Please design the hollow shaft that runs back through a joint's motor. It clamps the gear's flexible cup to its hub, and turns an encoder ring at the far end.

Datum is the cup boss's inner face; the boss is 32 mm across and 3 mm thick. Ahead of it, boss and hub have one 13 mm bore, 13.2 mm deep. Eight M4 screws come from the front on a 25 mm circle, first at 22.5°, and end 4.8 mm behind the datum, pulling 4 kN each. Four 3 mm spring pins at 0°, 90°, 180° and 270° on that circle carry the torque from cup to hub, and need support to 5 mm.

From 18.5 mm back, the motor's shaft surrounds yours with a 14 mm bore and turns 100 times faster. A seal lip for a 13 mm shaft runs at 67.5 to 70.5 mm. The encoder ring, bore 13 mm, has a lip that must stop at 75.5 mm.

Wires need 9 mm clear inside a plastic lining of 0.5 mm wall. Build rate: 100 a year.

One piece can be nut plate, pilot and encoder shaft, which keeps all three true to each other. I turn it with the tailstock, because the tube is long and thin, from 42CrMo4 bar bought quenched and tempered to at least 30 HRC, so that no later heat treatment bends it. The seal asks for that steel: at 3000 rpm the lip rubs at 2 m/s and needs 30 HRC or more under it. Free-cutting 11SMnPb30 would take the eight small threads more easily, but it stays below 20 HRC, so the lip would wear a groove and let grease past. The lip's track, from 67.5 to 70.5 mm, is polished free of turning marks, which could pump grease under the lip.

The plate is 32 mm across like the boss, and 5 mm thick. That gives the M4 screws 4.8 mm of thread and supports the pins over their full reach. Four 3 mm holes between the threads take the pins.

Ahead of the plate a 12.99 mm stub, 12.7 mm long, centres both cup and hub. Behind it the tube is 12.98 mm, which leaves 0.5 mm all round inside the motor's shaft and a thin bond under the encoder ring. The tube ends at 75.5 mm, so the ring's lip finds its height without a gauge.

The 10.5 mm bore leaves 9.5 mm inside the lining and a steel wall of 1.2 mm. Broken edges at both ends spare the lining.

CAD program (FreeCAD, mm):

```python
"""Large output shaft. z = 0 is the joint's output end and z runs back toward the encoder ring; the datum, the cup boss's inner face, lies at z = 21.
Steel 42CrMo4, quenched and tempered to at least 30 HRC before turning; the seal lip's track, z = 88.5 to 91.5, is polished free of turning marks."""

import math
import FreeCAD as App
import Part
from FreeCAD import Vector

PILOT = 0.01  # off the shaft, for the seats that centre a gear's parts
BOND = 0.02  # off the shaft, under a wave generator or an output code ring
EDGE = 0.3  # broken edge
SPACER_LENGTH = 3
END_TURNS = 3  # a stator's windings stand so far out of its iron
WAVE_GAP = 0.5
CARRIER_LIP = 1
RACE_PILOT = 2
HUB_PIN = 3
RACE_GAP = 0.3  # stays open between flange and hub, so that the screws close on the inner race at any width, and between clamp ring and housing
CODE_THICK = 1.5
CODE_LIP = 0.5
OUTPUT_CODE_Z = 9

roller = (45, 70, 10)  # crossed-roller bearing: bore, outside, width
seal = (50, 62, 5)  # lip seal: shaft, outside, width
cup = (52, 29, 32, 3)  # flexspline: outside, length, boss, thickness of the boss
cup_screw = (4, 30, 8, 25)  # thread, length, count, circle
cup_pins = (4, 14)  # coiled spring pins: count, length
tube = (13, 10.5)  # output shaft: outside, bore
wall = 9.5  # between gear and motor
bearing = (6804, 20, 32, 7)  # motor bearings: number, bore, outside, width
stator = (69, 42, 22)  # outside, bore, length

z_race = seal[2] + 0.5
z_race_end = z_race + roller[2]
z_hub = z_race + RACE_PILOT + RACE_GAP
z_cup = z_race_end + 2.5
z_nut = z_cup + cup[3] + cup_screw[0] + 1
z_gear = z_cup + cup[1]
z_stator = z_gear + wall
z_stack = z_stator + END_TURNS
z_rotor = z_stack + 0.5
rotor_length = stator[2] - 2 * END_TURNS - 1
z_rear = z_rotor + rotor_length + SPACER_LENGTH
z_rear_end = z_rear + bearing[3]
z_top = z_rear_end + WAVE_GAP + CARRIER_LIP


def circle_of(count, diameter, z=0, start=None):
    """Places on a bolt circle, none of them on the x axis unless start says so."""
    first = 180 / count if start is None else start
    angles = [math.radians(first + k * 360 / count) for k in range(count)]
    return [Vector(diameter / 2 * math.cos(a), diameter / 2 * math.sin(a), z) for a in angles]


def make_output_shaft():
    """Its flange is the nut plate inside the cup; its tube holds the wires' liner and carries the output code ring."""
    thread, _, count, circle = cup_screw
    stub, outside, bore = (tube[0] - PILOT) / 2, (tube[0] - BOND) / 2, tube[1] / 2  # radii
    flange = cup[2] / 2
    front, face, end = z_hub + 0.5, z_cup + cup[3], z_top + OUTPUT_CODE_Z + CODE_THICK - CODE_LIP

    # half section, with its broken edges
    corners = [
        (bore + EDGE, front), (stub - EDGE, front), (stub, front + EDGE),
        (stub, face), (flange, face),
        (flange, z_nut - EDGE), (flange - EDGE, z_nut),
        (outside, z_nut),
        (outside, end - EDGE), (outside - EDGE, end),
        (bore + EDGE, end), (bore, end - EDGE),
        (bore, front + EDGE),
    ]
    points = [Vector(r, 0, z) for r, z in corners]
    half = Part.Face(Part.makePolygon(points + points[:1]))
    shaft = half.revolve(Vector(0, 0, 0), Vector(0, 0, 1), 360)

    depth = z_nut - face + 2
    holes = [Part.makeCylinder(thread / 2, depth, p) for p in circle_of(count, circle, face - 1)]
    # The spring pins between the cup's screws. They give to the errors of their holes, so that the output shaft's pilot alone centres hub and cup.
    holes += [Part.makeCylinder(HUB_PIN / 2, depth, p) for p in circle_of(cup_pins[0], circle, face - 1, start=0)]
    return shaft.cut(holes)


result = make_output_shaft()
Part.show(result)
```
